Between the two roll pairs of a wire feeder, 1.2 mm steel welding wire is pushed across a gap. It must not buckle there, and a new wire must find its way over by itself.

- The guide stands in a reamed 8 mm hole in a 12 mm plate, midway between the pairs.
- The wire runs 20 mm over the plate. It lies in the grooves of the driven rolls, and so passes 0.45 mm to the side of the hole's axis, toward those rolls.
- The rolls grip it 26 mm before and after the guide's axis.
- Gears beside the guide sweep to within 10.4 mm of that axis.
- The first pair pushes with up to 85 N, at up to 24 m/min.
- Its bore must line up with the wire better than the drilled parts alone can promise.
- 150 a year.

A turned brass post with a cross hole is enough, as long as that hole has a bell mouth. Brass lets steel wire slide without seizing, and it turns quickly.

The post is 10 mm in diameter, which keeps it 5.4 mm from the gears and puts it 21 mm from the rolls' grip on each side. Wire of 1.2 mm buckles over that length at π² × 200,000 × 0.10 / 21² = about 450 N, five times the push.

The bore is 2.5 mm and goes through the post's axis; 6 mm of post above the wire's axis closes it over the top. The wire runs 0.45 mm to the side, which leaves it 1.25 − 0.6 − 0.45 = 0.2 mm toward the driven rolls. A fresh end that curls that way on a radius of 400 mm is 21² / (2 × 400) = 0.55 mm off at the post, and would catch the brass round a plain bore by 0.35 mm.

So the bore has a bell mouth on the side where the wire enters: a 90° countersink, 7 mm wide and 2.25 mm deep. That takes in an end up to 1.6 mm off. The free wire on that side is thereby 23 mm long and still holds about 370 N, four times the push.

Below, a spigot 10 mm long has 0.06 mm of play in the plate's hole. It is bonded, with a wire threaded through while the bond sets, so the wire itself turns the bore into line, to about 2° one way and, since the bell mouth shortens the bore, 4° the other. Sideways the play gives only 0.03 mm, so the 0.45 mm stays, and the bore's width takes it. The post's shoulder rests on the plate and sets the height.

The part in FreeCAD (millimetres):

```python
"""Middle guide. A post with the wire's bore and its bell mouth, turned into line on a wire while its bond sets; z = 0 is the plate's upper face, and the wire enters at +x.
BLOCK's 15 mm and WIRE_Z count from under a 3 mm insulator beneath the plate."""

import FreeCAD as App
import Part
from FreeCAD import Vector

LEAD_IN = 0.5  # chamfer on bores, spigots and shaft ends
BOND = 0.06  # play of a bonded seat
X = Vector(1, 0, 0)


def profile(points):
    """The half section of a round piece, from (radius, z) corners."""
    corners = [Vector(0, r, z) for r, z in points]
    return Part.Face(Part.makePolygon(corners + corners[:1]))


BLOCK = (120, 112, 15)
WIRE_Z = 35
GUIDE_SPIGOT = (8, 10)  # diameter of the spigot's hole and the spigot's length

d, z, spigot, foot = 10, WIRE_Z - BLOCK[2], (GUIDE_SPIGOT[0] - BOND) / 2, -GUIDE_SPIGOT[1]
top = z + 6
guide = profile([
    (0, foot),
    (spigot - LEAD_IN, foot),
    (spigot, foot + LEAD_IN),
    (spigot, 0),
    (d / 2, 0),
    (d / 2, top - LEAD_IN),
    (d / 2 - LEAD_IN, top),
    (0, top),
]).revolve(Vector(0, 0, 0), Vector(0, 0, 1), 360)

# bell mouth, 7 mm wide at the face and 2.25 mm deep, with its cone carried 2 mm out of the metal
depth, proud = 2.25, 2
mouth = Part.makeCone(7 / 2 - depth, 7 / 2 + proud, depth + proud, Vector(d / 2 - depth, 0, z), X)
guide = guide.cut(mouth)

# the wire's bore
bore = Part.makeCylinder(2.5 / 2, d + 1, Vector(-d / 2 - 0.5, 0, z), X)
guide = guide.cut(bore)

result = guide
Part.show(result)
```
